The inner end of a drone's folding side arm must carry a 40 mm carbon tube, turn on the frame and be locked by a sleeve; 40,000 are needed a year. On the arm's axis, with x = 0 beside the hinge, an upright 8 mm pin stands at y = 24 between frame cheeks 48.2 mm apart, and the arm folds 112° toward +y. On the side y < −10.2 the frame ends at x = 34 in part of a cone, 48.8 mm across there and widening inward at 5° a side; the open arm stops against that end. The hand-turned sleeve has an M48 × 3 internal thread and draws inward over the whole cone. A rotor 660 mm out lifts 132 N, and an 11.6 mm bundle of leads runs through the arm, which is hosed daily.

Hinge, stop, taper, thread and tube seat all meet here, so I cast them as one piece in A380 and machine only the thread with its groove, the tube's seat and the holes. The stop and the taper stay as cast.

The casting completes the frame's partial cone. When the sleeve draws in, it wedges both parts together and takes the lift off the pin. If the pin had to hold the 87 N m alone, bushes 37 mm apart would see 2.4 kN each, hence the tall knuckle. It is 46 mm high and reamed to 10 mm for flanged plastic bushes, whose 1 mm flanges leave 0.2 mm between the cheeks.

The tube's seat is bored to 40.3 mm, which leaves an even gap for adhesive, and two 4.1 mm holes take dowels that set the tube's angle. The M48 × 3 thread lies outside this seat. In the groove behind it the wall is 1.95 mm, and 81 N m gives 31 MPa there, with no help counted from the tube.

A 33 mm passage lets the leads through beside the pin.

CAD program (CadQuery, mm):

```python
"""Arm root."""

import math
import cadquery as cq

Z = cq.Vector(0, 0, 1)
DRAFT = 1  # degrees, on the casting's walls
TUBE_D = 40
DOWEL_HOLE = 4.1
STOCK = 0.5  # left on a casting where it is machined
SPIGOT = 16
SPIGOT_D = 48.8
TAPER = 5
SLEEVE_LAP = 14
SLEEVE_THREAD = 48
THREAD_X = (14, 42)
BARREL_D, RELIEF, RELIEF_D, RELIEF_R = 47.6, 5, 44.2, 1.5
TUBE_FLOOR = 4.5
BOND = 0.3
ROOT_DOWEL_X = 28
BUSH_D = 10
HINGE_Y = 24
FORK_MOUTH = 18
FORK_LIP = -9
BUTT, NECK_START = FORK_MOUTH + SPIGOT, 11
KNUCKLE_D = 20
KNUCKLE_HALF = 23


def corners(points):
    """Each corner (x, y, radius) of an outline with the directions in and out."""
    spots = [cq.Vector(p[0], p[1], 0) for p in points]
    for k, p in enumerate(spots):
        yield p, (p - spots[k - 1]).normalized(), (spots[(k + 1) % len(spots)] - p).normalized(), points[k][2]


def inset(points, by):
    """The outline moved inward, with its corner radii following."""
    way = math.copysign(1, sum(a[0] * b[1] - a[1] * b[0] for a, b in zip(points, [*points[1:], points[0]])))
    moved = []
    for p, a, b, r in corners(points):
        q = p + Z.cross(a + b) * (way * by / (1 + a.dot(b)))
        moved.append((q.x, q.y, r and max(r - by * math.copysign(1, way * a.cross(b).z), 0.4)))
    return moved


def outline(points, z=0):
    """A closed wire through corners (x, y, radius)."""
    turns = []
    for p, a, b, r in corners(points):
        half = math.acos(max(-1, min(1, a.dot(b)))) / 2
        run = r * math.tan(half)
        mid = p + (b - a).normalized() * (r / math.cos(half) - r) if r else None
        turns.append((p - a * run, mid, p + b * run))
    wire = cq.Workplane("XY", origin=(0, 0, z)).moveTo(turns[0][0].x, turns[0][0].y)
    for (start, mid, end), following in zip(turns, [*turns[1:], turns[0]]):
        if mid is not None:
            wire = wire.threePointArc((mid.x, mid.y), (end.x, end.y))
        wire = wire.lineTo(following[0].x, following[0].y)
    return wire.wire().val()


def lean(length, angle):
    return abs(length) * math.tan(math.radians(angle))


def parted(points, half, angle=DRAFT):
    """An extrusion to both sides of its parting plane, drafted away from it."""
    small = inset(points, lean(half, angle))
    wires = [outline(small, -half), outline(points), outline(small, half)]
    return cq.Workplane(obj=cq.Solid.makeLoft(wires, True))


# An arm root's round part, with the spigot's taper, the relief and the sleeve's thread
start, end = BUTT + THREAD_X[0], BUTT + THREAD_X[1]
neck, r, crest = start - RELIEF, BARREL_D / 2, SLEEVE_THREAD / 2
barrel = (
    cq.Workplane("XY")
    .moveTo(NECK_START - 1, 0)
    .lineTo(NECK_START - 1, r)
    .lineTo(BUTT - 1 - SLEEVE_LAP, r)
    .lineTo(BUTT - 1 - SLEEVE_LAP, SPIGOT_D / 2 + lean(1 + SLEEVE_LAP, TAPER))
    .lineTo(BUTT - 1, SPIGOT_D / 2 + lean(1, TAPER))
    .lineTo(BUTT - 1, r)
    .lineTo(neck, r)
    .lineTo(neck, RELIEF_D / 2 + RELIEF_R)
    .tangentArcPoint((neck + RELIEF_R, RELIEF_D / 2), relative=False)
    .lineTo(start - RELIEF_R, RELIEF_D / 2)
    .tangentArcPoint((start, RELIEF_D / 2 + RELIEF_R), relative=False)
    .lineTo(start, crest)
    .lineTo(end - 1.5, crest)
    .lineTo(end, crest - 1.5)
    .lineTo(end, 0)
    .close()
    .revolve(360, (0, 0, 0), (1, 0, 0))
)

# The barrel is cut away where the fork's spigot lies in it; its shoulder there is the open stop.
# It bears the rest of the spigot's taper, so that the sleeve wedges the two together.
flat, web = FORK_LIP - 0.2, FORK_MOUTH - 0.2
keep = parted([(NECK_START, flat, 2), (BUTT, flat, 1.4), (BUTT, -40, 0), (100, -40, 0), (100, 40, 0), (NECK_START, 40, 0)], 30)

bracket = parted(
    [(NECK_START + 0.3, 2, 1), (web, 2, 1), (web, HINGE_Y + 0.3, 1), (3, HINGE_Y + 0.3, 0), (3, HINGE_Y - 8.8, 0), (NECK_START + 0.3, HINGE_Y - 8.8, 2)],
    KNUCKLE_HALF - 0.5,
)

r = KNUCKLE_D / 2
knuckle = (
    cq.Workplane("XZ", origin=(0, HINGE_Y, 0))
    .polyline([(0, -KNUCKLE_HALF), (r - 0.5, -KNUCKLE_HALF), (r, 0), (r - 0.5, KNUCKLE_HALF), (0, KNUCKLE_HALF)])
    .close()
    .revolve(360, (0, 0, 0), (0, 1, 0))
)

# The way for the leads
floor = BUTT + TUBE_FLOOR + STOCK
leads = (
    cq.Workplane("XY")
    .polyline([(NECK_START - 0.5, 0), (NECK_START - 0.5, 16.5), (floor, 17.5), (floor, 0)])
    .close()
    .revolve(360, (0, 0, 0), (1, 0, 0))
)

# The tube's seat
bore = (TUBE_D + BOND) / 2
seat = (
    cq.Workplane("XY")
    .polyline([(BUTT + TUBE_FLOOR, 0), (BUTT + TUBE_FLOOR, bore), (end - 0.5, bore), (end + 0.1, bore + 0.6), (end + 0.1, 0)])
    .close()
    .revolve(360, (0, 0, 0), (1, 0, 0))
)

dowel_holes = (
    cq.Workplane("XZ", origin=(BUTT + ROOT_DOWEL_X, 0, 0))
    .circle(DOWEL_HOLE / 2)
    .extrude(SLEEVE_THREAD / 2 + 1, both=True)
)

result = (
    barrel.intersect(keep)
    .union(bracket)
    .union(knuckle)
    .cut(leads)
    .cut(seat)
    .cut(dowel_holes)
    .copyWorkplane(cq.Workplane("XY", origin=(0, HINGE_Y, KNUCKLE_HALF)))
    .pushPoints([(0, 0)])
    .cskHole(BUSH_D, BUSH_D + 0.8, 90)
)
```
